- Seals the lid of a battery box in a robot's base against dust and splashes, IP54.
- Datum: the centre of the opening, which is 178 × 68 mm with 12 mm corners, in a flat milled face.
- The lid is flat steel, 216 × 104 mm, with 6 mm corners.
- Lid screws, M5, at (±101, ±35) and (±34, ±45). Round each stands a steel spacer ring of Ø8, 1.6 mm high, which sets the closed gap.
- The lid is opened every few years to change cells, and the gasket must seal again.
- Needed: 400 a year.

The spacer rings hold the gap at 1.6 mm, so a 2 mm sheet is squeezed by a fifth however hard the screws are tightened. That is enough to seal, and it spares the rubber for the next opening. EPDM keeps its spring with age and in the wet.

The outline follows the lid, and the window follows the opening, so no rubber hangs into the box. This leaves a frame 18 to 19 mm wide.

Eight holes of 8.2 mm slip over the rings. At least 6.9 mm of unbroken rubber runs between them and the opening, and this is the line that seals. Outside the holes 2.9 mm remains, which keeps the piece whole in handling.

It is cut in one stroke from flat strip on a steel-rule die, a cheap tool that suits 400 a year.

The model, in build123d:

```python
"""Battery gasket."""

import math
from dataclasses import dataclass
from build123d import *

UP = (0, 0, 1)
DOWN = (0, 0, -1)
FAR = (0, 1, 0)
REAR = (1, 0, 0)
CENTRE = ((0, 0),)
STOCK = 3
LEAD = 1                        # lead-in chamfer of seats
PITCH = {3: 0.5, 4: 0.7, 5: 0.8, 6: 1, 8: 1.25, 10: 1.5, 12: 1.75, 16: 2}
CLEAR = {3: 3.4, 4: 4.5, 5: 5.5, 6: 6.6, 8: 9, 10: 11, 12: 13.5, 16: 17.5}
SPOT = {4: 8, 5: 10, 6: 11, 8: 15, 10: 18, 12: 20, 16: 26}
FINE = {8: 1, 12: 1.5, 14: 1, 16: 1.5, 20: 1, 25: 1.5, 32: 1.5, 50: 1.5}     # threads of plugs, glands and fittings
DRAIN_M = 16
DRAIN_L = 10
ZERO_D, ZERO_DEPTH = 6, 8       # reamed on both sides of every axis; a two-pin gauge enters the pair only at the axis's zero


@dataclass(frozen=True)
class Reducer:
    """A cycloidal reducer; its case bears on z = 0 and its carrier looks along +z."""
    od: int
    pcd: int
    n: int
    m: int
    pilot: int
    spigot: int
    back: int
    flange: int
    nose: int
    face: int
    out_d: int
    out_pcd: int
    out_n: int
    out_m: int
    input_d: int
    dowel: int
    race: int       # the radial section of its main bearings
    ratio: float
    moment: int     # N m of tilt that its main bearings bear in running; twice this in an emergency stop


REDUCER_1 = Reducer(350, 324, 12, 12, 280, 12, 12, 92, 92, 103, 250, 196, 12, 16, 100, 8, 12, 34.86, 8820)
FOOT = 570
FOOT_Z0 = 10
FOOT_Z1 = 38
FOOT_PAD, FOOT_PAD_Z, FLOOR_BOLTS, FLOOR_HOLE = 135, 43, 490, 22
DECK_Z = 165
DECK_UNDER = 135
REAR_X = 285
REAR_W = 260
REAR_Z = 205
SIDE_W, SIDE_Y, SIDE_Z, SIDE_BACK_Y = 224, 275, 148, 200      # the battery box
BOARD_PLUG = (58, 0)
MARK_R = 204                                    # zero-mark lugs
BOX_Z0 = 14
BOX_Z1 = 200
STOP_W = 60
STOP_BACK, STOP_SCREW_Y = 21, 55                # from the lever's pin to the block's back, and to each side to its screws
STOP_PIN = 16
DRAIN_Z, J1_SUMP_R, J1_SUMP_Z = 148.5, 76, 152  # J1's grease gathers under its carrier, and leaves through the near lug
TUBE_1 = (75, 67, 104, 8)
TUBE_GROOVE_W = 2.7
TUBE_GROOVE_H = 1.5
J1_SEAT_Z = 263
J1_MOTOR_TURN = -57


def facing(way, x=0, y=0, z=0, turn=0):
    """A work plane at a point, looking one way, turned about its normal."""
    plane = Plane((x, y, z), x_dir=(0, 1, 0) if way[0] else (1, 0, 0), z_dir=way)
    return Plane(plane.location * Rot(0, 0, turn))


def moved(plane, x=0, y=0, z=0):
    return Plane(plane.location * Pos(x, y, z))


def flipped(plane, z=0):
    return Plane(plane.location * Pos(0, 0, z) * Rot(180, 0, 0))


def radial(axis, r, z, turn):
    """A work plane that looks outward from an axis."""
    return Plane(axis.location * Pos(0, 0, z) * Rot(0, 0, turn) * Pos(r, 0, 0) * Rot(0, 90, 0))


def polar(r, angle):
    return r * math.cos(math.radians(angle)), r * math.sin(math.radians(angle))


def circle(pcd, n, start=0):
    return tuple(polar(pcd / 2, start + 360 * k / n) for k in range(n))


def grid(w, h):
    return ((w / 2, h / 2), (-w / 2, h / 2), (-w / 2, -h / 2), (w / 2, -h / 2))


def box_edge(x0, x1, y0, y1, r=0):
    return tuple((x, y, r) if r else (x, y) for x, y in ((x1, y1), (x0, y1), (x0, y0), (x1, y0)))


def tangents(circles):
    """For circles (x, y, r) in anticlockwise order: where a taut band meets, rounds and leaves each."""
    ways = []
    for (x0, y0, r0), (x1, y1, r1) in zip(circles, [*circles[1:], circles[0]]):
        ways.append(math.atan2(y1 - y0, x1 - x0) - math.acos((r0 - r1) / math.hypot(x1 - x0, y1 - y0)))
    spans = [(a, a + (b - a) % math.tau) for a, b in zip([ways[-1], *ways], ways)]
    return [[(x + r * math.cos(t), y + r * math.sin(t)) for t in (a, (a + b) / 2, b)] for (x, y, r), (a, b) in zip(circles, spans)]


def band(*circles):
    """The outline of a taut band round circles."""
    arcs = tangents(circles)
    edges = []
    for arc, after in zip(arcs, [*arcs[1:], arcs[0]]):
        edges += [Edge.make_three_point_arc(*arc), Edge.make_line(arc[2], after[0])]
    return Face(Wire(edges))


def oblong(x0, x1, y0, y1, r):
    return band((x1 - r, y1 - r, r), (x0 + r, y1 - r, r), (x0 + r, y0 + r, r), (x1 - r, y0 + r, r))


def square(w, h, r):
    return oblong(-w / 2, w / 2, -h / 2, h / 2, r)


def disc(d):
    return Face(Wire.make_circle(d / 2))


def corners(points):
    """For points (x, y) or (x, y, radius): each corner as one point, or as the three points of its arc."""
    out = []
    for before, p, after in zip([points[-1], *points], points, [*points[1:], points[0]]):
        c = Vector(p[:2])
        if len(p) == 2:
            out.append([c])
            continue
        a, b = (Vector(before[:2]) - c).normalized(), (Vector(after[:2]) - c).normalized()
        half = math.acos(a.dot(b)) / 2
        leg = p[2] / math.tan(half)
        out.append([c + a * leg, c + (a + b).normalized() * (p[2] / math.sin(half) - p[2]), c + b * leg])
    return out


def outline(*points):
    """A polygon whose corners may be rounded."""
    spots, edges = corners(points), []
    for spot, after in zip(spots, [*spots[1:], spots[0]]):
        if len(spot) == 3:
            edges.append(Edge.make_three_point_arc(*spot))
        edges.append(Edge.make_line(spot[-1], after[0]))
    face = Face(Wire(edges))
    return face if face.normal_at().Z > 0 else -face


def raised(plane, sketch, height, taper=0, mode=Mode.ADD):
    """Extrudes a sketch from a plane along its normal."""
    return extrude(plane * sketch, height, dir=plane.z_dir, taper=taper, mode=mode)


@dataclass(frozen=True, eq=False)
class Round:
    """A round face or bore. inner: where its floor begins; cored: its wall as cast (None on an open face, 0 in solid metal); seat: its wall is a fit."""
    name: str
    at: Plane
    d: float
    height: float
    inner: float = 0
    cored: float = None
    lead: float = 0
    seat: bool = True


@dataclass(frozen=True, eq=False)
class Flat:
    """An oblong face or pocket, milled down by height; corner: its radius."""
    name: str
    at: Plane
    w: float
    h: float
    height: float = STOCK + 1
    corner: float = 10


@dataclass(frozen=True, eq=False)
class Holes:
    """kind: drill, ream, tap, port (a fine thread), sink (countersunk in the point of a cap's hole) or spot (a spot face, cut from depth above). through: the drill's whole depth."""
    name: str
    at: Plane
    points: tuple
    d: float
    depth: float
    kind: str = "drill"
    through: float = 0

    @property
    def pitch(self):
        return FINE[self.d] if self.kind == "port" else PITCH[self.d]

    @property
    def drill(self):
        return round(self.d - self.pitch + 0.01, 1) if self.kind in ("tap", "port") else self.d - (0.2 if self.d <= 13 else 0.5) * (self.kind == "ream")

    @property
    def drilled(self):
        return self.through or self.depth + (3 * self.pitch if self.kind in ("tap", "port") else 1.5 * (self.kind == "ream"))

    def places(self, z=0):
        return [self.at.location * Pos(x, y, z) for x, y in self.points]


def named(*features):
    return {f.name: f for f in features}


def carrier_seat(name, at, reducer, recess, wall, inner, spot=None):
    """The seat of a reducer's carrier: H7 recess, bolt circle with spot faces behind, and the hole of the diamond pin that clocks it."""
    r = reducer
    bolts = circle(r.out_pcd, r.out_n, 180 / r.out_n)
    return [Round(f"{name} recess", at, r.out_d, recess, inner, r.out_d - 2 * STOCK, LEAD),
            Holes(f"{name} carrier screws", at, bolts, CLEAR[r.out_m], wall + STOCK + 2),
            Holes(f"{name} spot faces", flipped(at, -wall), bolts, spot or SPOT[r.out_m], STOCK + 1, "spot"),
            Holes(f"{name} carrier dowel", at, (polar(r.out_pcd / 2, 0),), r.dowel, r.dowel * 1.5, "ream")]


def tube_seat(at, sizes, rim):
    """Where a guard tube's flange bears: its face, the O-ring's step, and the lead-in of the bore."""
    od, cored = sizes[0], sizes[0] - 2 * STOCK
    return [Round("tube seat", at, sizes[2] + rim, STOCK + 1, cored), Round("tube ring step", moved(at, z=-TUBE_GROOVE_H), od + 2 * TUBE_GROOVE_W, TUBE_GROOVE_H, cored),
            Round("tube lead-in", moved(at, z=-TUBE_GROOVE_H - 3), od, 3, cored, cored, 0.5)]


def zero_hole(name, at):
    return Holes(f"{name} zero hole", at, CENTRE, ZERO_D, ZERO_DEPTH, "ream", ZERO_DEPTH)


J1_SEAT = facing(DOWN, z=J1_SEAT_Z, turn=-J1_MOTOR_TURN)
J1_OUT = flipped(J1_SEAT, REDUCER_1.face)
BOX_SEAT = facing(REAR, REAR_X, 0, (BOX_Z0 + BOX_Z1) / 2)
LID_SEAT = facing(FAR, 0, SIDE_Y, (SIDE_Z + 36) / 2)
STOP_SEAT, STOP_MIDDLE = facing(UP, REAR_X - STOP_BACK, 0, REAR_Z), STOP_BACK - STOP_W / 2
LID_W, LID_H = SIDE_W - 8, SIDE_Z - 44
BASE_FEATURES = named(
    *[Flat(f"foot pad {k + 1}", facing(DOWN, x, y), FOOT_PAD + 12, FOOT_PAD + 12) for k, (x, y) in enumerate(grid(FOOT - FOOT_PAD - 4, FOOT - FOOT_PAD - 4))],
    *tube_seat(facing(DOWN, z=DECK_UNDER), TUBE_1, 8),
    Holes("tube screws", facing(DOWN, z=DECK_UNDER), circle(TUBE_1[2] - 14, 4, 45), 5, 10, "tap"),
    Holes("floor dowels", facing(DOWN), ((-FLOOR_BOLTS / 2, 180), (FLOOR_BOLTS / 2, -180)), 12, 20, "ream"),
    Round("deck", facing(UP, z=DECK_Z), 310, STOCK + 1, REDUCER_1.out_d - 2 * STOCK),
    *carrier_seat("J1", J1_OUT, REDUCER_1, DECK_Z - J1_OUT.origin.Z, J1_OUT.origin.Z - DECK_UNDER, 2 * J1_SUMP_R - 4),
    Round("tube bore", facing(UP, z=DECK_UNDER - STOCK - 1), TUBE_1[0], J1_SUMP_Z - DECK_UNDER + STOCK + 1.5, TUBE_1[0] - 2 * STOCK, TUBE_1[0] - 2 * STOCK),
    Holes("J1 drain", radial(Plane.XY, MARK_R + 3, DRAIN_Z, 270), CENTRE, DRAIN_M, DRAIN_L + 6, "port", MARK_R - 50),
    zero_hole("J1", radial(Plane.XY, MARK_R + 2, 150, 180)),
    Flat("stop pad", moved(STOP_SEAT, STOP_MIDDLE), STOP_W + 28, REAR_W + 30),
    Holes("stop screws", STOP_SEAT, ((STOP_MIDDLE, -STOP_SCREW_Y), (STOP_MIDDLE, STOP_SCREW_Y)), 16, 32, "tap", 36),
    Holes("stop pin", STOP_SEAT, CENTRE, STOP_PIN, 16, "ream"),
    Holes("floor bolts", facing(UP, z=FOOT_PAD_Z - 1), grid(FLOOR_BOLTS, FLOOR_BOLTS), FLOOR_HOLE, FOOT_PAD_Z + STOCK + 1),
    Holes("jack holes", facing(UP, z=FOOT_Z1), grid(270, 530), 10, FOOT_Z1 - FOOT_Z0 + 3, "tap", FOOT_Z1 - FOOT_Z0 + 6),
    Holes("floor bolt faces", facing(UP, z=FOOT_PAD_Z - 1), grid(FLOOR_BOLTS, FLOOR_BOLTS), 42, 3, "spot"),
    Flat("rear flange", BOX_SEAT, REAR_W + 14, 210, STOCK + 1, 1),
    Holes("box screws", BOX_SEAT, grid(200, 116), 6, 12, "tap"),
    Holes("earth screw", BOX_SEAT, ((-103, -25),), 6, 13, "tap"),
    Flat("lid face", moved(LID_SEAT, y=-3), SIDE_W + 10, SIDE_Z - 36, 8, 1),
    Holes("gland hole", moved(LID_SEAT, z=SIDE_BACK_Y + 10 - SIDE_Y), (BOARD_PLUG,), 12, 14, "port", 18),
    Holes("lid screws", LID_SEAT, (*grid(LID_W - 14, 70), *grid(68, LID_H - 14)), 5, 10, "tap"))


@dataclass(frozen=True)
class Sheet:
    """edge: corner points, or a diameter. holes: (x, y, diameter), or (x, y, diameter, "drill" or "ream"). windows: (x, y, width, height, radius). Bends have a radius of t."""
    t: float
    edge: object
    holes: tuple = ()
    windows: tuple = ()
    flaps: tuple = ()

    def plane(self, flap):
        return Plane(Rot(0, 0, flap.turn) * Pos(flap.reach, 0, 2 * self.t) * Rot(0, -flap.angle, 0) * Pos(0, 0, -2 * self.t))


def sized(points, *size):
    return tuple((x, y, *size) for x, y in points)


BOARD_POSTS = grid(140, 50)
POST_HOLE = 4.2
BATTERY_LID = Sheet(3, box_edge(-LID_W / 2, LID_W / 2, -LID_H / 2, LID_H / 2, 6), sized(BASE_FEATURES["lid screws"].points, CLEAR[5]) + sized(BOARD_POSTS, POST_HOLE, "ream"))
SPACER_D = 8
BATTERY_GASKET = Sheet(2, BATTERY_LID.edge, sized(BASE_FEATURES["lid screws"].points, SPACER_D + 0.2), ((0, 0, LID_W - 38, LID_H - 36, 12),))
sheet = BATTERY_GASKET

t = sheet.t
with BuildPart() as p:
    raised(Plane.XY, outline(*sheet.edge) if isinstance(sheet.edge, tuple) else disc(sheet.edge), t)
    for x, y, w, h, r in sheet.windows:
        raised(moved(Plane.XY, x, y), square(w, h, r), t, mode=Mode.SUBTRACT)
    for flap in sheet.flaps:
        turn, (y0, y1) = Rot(0, 0, flap.turn), (flap.edge[0][1], flap.edge[-1][1])
        root = turn * Plane.YZ.offset(flap.reach).location * outline(*box_edge(y0, y1, 0, t))
        revolve(root, Axis((flap.reach, 0, 2 * t), (0, -1, 0)).located(turn), flap.angle)
        raised(sheet.plane(flap), outline(*flap.edge), t)
    for plane, holes in [(Plane.XY, sheet.holes), *[(sheet.plane(flap), flap.holes) for flap in sheet.flaps]]:
        if holes:
            add([Solid.make_cylinder(d / 2, t, moved(plane, x, y)) for x, y, d, *_ in holes], mode=Mode.SUBTRACT)

result = p.part
```
